The vertical carriage of a benchtop gluing robot ends in two narrow mounting strips. A plate is needed that joins them and gives the glue head a flat back.

Datum: on the strips' front face, centred across and along them; x right, y up, in mm.

- Strips: x ±40 to ±55, y ±55, with M5 threads 9 deep at x ±47.5, y 40, 5 and −30.
- Between them a fixed cover, 79 wide, comes to 3 behind the strips' face.
- Glue head: a plate 66 wide that lies flat on the front from y 55 down to y −125, with a leg at x −33 to −19 that runs on to y −143, held by M5 screws at x ±25, y 25 to −55 in steps of 20.
- Load: 75 N of weight, 60 in front of the datum.
- Quantity: 300 a year.

The strips want a plate as wide as they are, and the glue head wants backing far below them. So it is a T: a 110 mm square with a 77 mm wide tail that reaches y −145, just past the head's lower end.

It is milled from 10 mm 6061-T6 plate. That thickness lets the head's M5 screws reach 7.3 mm into their threads. The M5 heads that hold it to the carriage sink 5.3 into counterbores, so the front stays flush.

The load makes 75 × 60 = 4,500 N mm. Taken by the two upper screw rows, 35 mm apart, that is 129 N on two screws, so four of the six positions are enough.

The tail's corners have a 3.5 radius, the square's a 2 mm chamfer. The tail's edges have no threads. Nothing on the head or the carriage would use them, and of six M4 threads at x ±33.5 the head's edges, at x ±33, would overlap all but the lower right one by 1.5 mm, so no screw could go in there.

The model, in build123d:

```python
"""Tool plate."""

import math
from functools import cache
from build123d import *

TOOL, TOOL_T, TAIL_W, TAIL_L = 110, 10, 77, 90
TOOL_BOLTS = [(x, y) for y in (40, 5, -30) for x in (-47.5, 47.5)]
HEAD_BOLTS = [(x, 25 - 20 * k) for k in range(5) for x in (-25, 25)]
UP, DOWN, RIGHT, LEFT, BACK, FRONT = (Vector(*v) for v in ((0, 0, 1), (0, 0, -1), (1, 0, 0), (-1, 0, 0), (0, 1, 0), (0, -1, 0)))
ORIGIN, CUT, STANDING = (0, 0, 0), Mode.SUBTRACT, (Align.CENTER, Align.CENTER, Align.MIN)
CLEAR = {3: 3.4, 4: 4.5, 5: 5.5, 6: 6.6}
SUNK = {3: (6.2, 3.5), 4: (8, 4.5), 5: (9.5, 5.3), 6: (10.5, 6.5)}  # counterbores for ISO 4762 heads


def at(point, way=UP):
    """A place whose z points that way."""
    way = Vector(way)
    return Location(Plane(Vector(*point), x_dir=BACK if abs(way.X) > 0.99 else RIGHT - way * way.X, z_dir=way))


def rod(d, length, points=(ORIGIN,), way=UP, mode=Mode.ADD):
    with Locations(*[at(p, way) for p in points]):
        Cylinder(d / 2, length, align=STANDING, mode=mode)


def drill(points, way, d, depth):
    rod(d, depth, points, way, CUT)


def counterbore(points, way, m, depth, sunk=None):
    drill(points, way, CLEAR[m], depth)
    drill(points, way, SUNK[m][0], sunk or SUNK[m][1])


def strip(x0, x1, y0, y1, mode=Mode.ADD):
    """A rectangle in a sketch, by its edges."""
    with Locations((min(x0, x1), min(y0, y1))):
        Rectangle(abs(x1 - x0), abs(y1 - y0), align=Align.MIN, mode=mode)


def corners(sketch, *points):
    return [v for v in sketch.vertices() if any(math.dist((v.X, v.Y), p) < 0.01 for p in points)]


@cache
def make_tool_plate():
    half, tail = TOOL / 2, TAIL_W / 2
    with BuildPart() as plate:
        with BuildSketch() as outline:
            Rectangle(TOOL, TOOL)
            chamfer(outline.vertices(), 2)
            strip(-tail, tail, -half - TAIL_L, 0)
            fillet(corners(outline, *[(s * tail, y) for s in (-1, 1) for y in (-half, -half - TAIL_L)]), 3.5)
        extrude(amount=TOOL_T)
        counterbore([(x, y, TOOL_T) for x, y in TOOL_BOLTS], DOWN, 5, TOOL_T)
        drill([(x, y, 0) for x, y in HEAD_BOLTS], UP, 5, TOOL_T)
    return plate.part


result = make_tool_plate()
```
